On a tracked robot, an M8 screw draws the front idler forward to tension the track, and this piece gives the screw's head something to pull against. It closes the open end of a steel frame tail 70 mm high. Seen from the screw's axis, the tail's inner plate lies 5 to 10 mm outboard and has a fork 30.5 mm high, centred on the screw; the outer plate lies 10 to 14 mm outboard and runs the full height. The body's side wall starts 17 mm outboard of the axis and its nose 8 mm ahead of the tail, with a 20 mm hole on the screw's axis for the head and a socket wrench. The head sits on a 16 mm washer. Reversing at full pull loads the screw with about 1,260 N, in mud and wet. 200 a year are needed.

The screw pulls this piece back against the frame's end. Both plates lie outboard of the screw, so the pull also tips the piece, and the weld along its outer edge must hold it down. That edge needs a seam over its full 60 mm, 2 mm deep, not tacks. Even if the outer plate alone bears the piece, the seam's middle is 3 mm from the plate's inner face and takes 1,260 × 10 / 3 = 4,200 N. Counted over only the 36 mm of height that the bending sum below allows, that is 4,200 / (36 × 2) = 58 MPa, under a third of what 304 stands. It is a flat 304 plate, laser cut, and welds directly to the stainless frame.

At 26 × 60 mm it reaches well above and below the fork and lands on both plates. Its outer edge is flush with the outer plate, 3 mm from the body's wall. The worst lever is 10 mm, from the screw to the outer plate. Over that distance the pull spreads from the 16 mm washer to about 36 mm of the height: 1,260 × 10 / (36 × 5² / 6) = 84 MPa, about two fifths of what 304 stands. The 5 mm thickness also leaves 3 mm to the nose.

A plain 9 mm hole lets the screw turn freely. The two free corners are rounded to 4 mm.

The part in CadQuery (millimetres):

```python
"""Tension tab, drawn flat: origin on the screw's axis at the tail's end, x outboard, y along the height, z forward."""

import cadquery as cq

HULL_X = 202  # outside of each wall
HULL_T = 2
FRAME_T, FRAME_GAP = 4, 3  # the gap to each wall takes the scatter of welding and bending
FRAME_X = HULL_X - HULL_T - FRAME_GAP - FRAME_T  # inner face of the side members
CARRIER_T = 5
CLEAR = {3: 3.4, 4: 4.5, 5: 5.5, 6: 6.6, 8: 9}
BLOCK_T = 20
TAB_W, TAB_H = 26, 60  # closes the fork and bears the tension screw
TENSION_SCREW = 8
BLOCK_X = FRAME_X - BLOCK_T / 2

tab = (
    cq.Workplane("XY")
    .moveTo(FRAME_X + FRAME_T - BLOCK_X - TAB_W / 2, 0)
    .rect(TAB_W, TAB_H)
    .extrude(CARRIER_T)
    .edges("|Z and <X")
    .fillet(4)
    .faces(">Z")
    .workplane(origin=(0, 0, 0))
    .hole(CLEAR[TENSION_SCREW])
)

result = tab
```
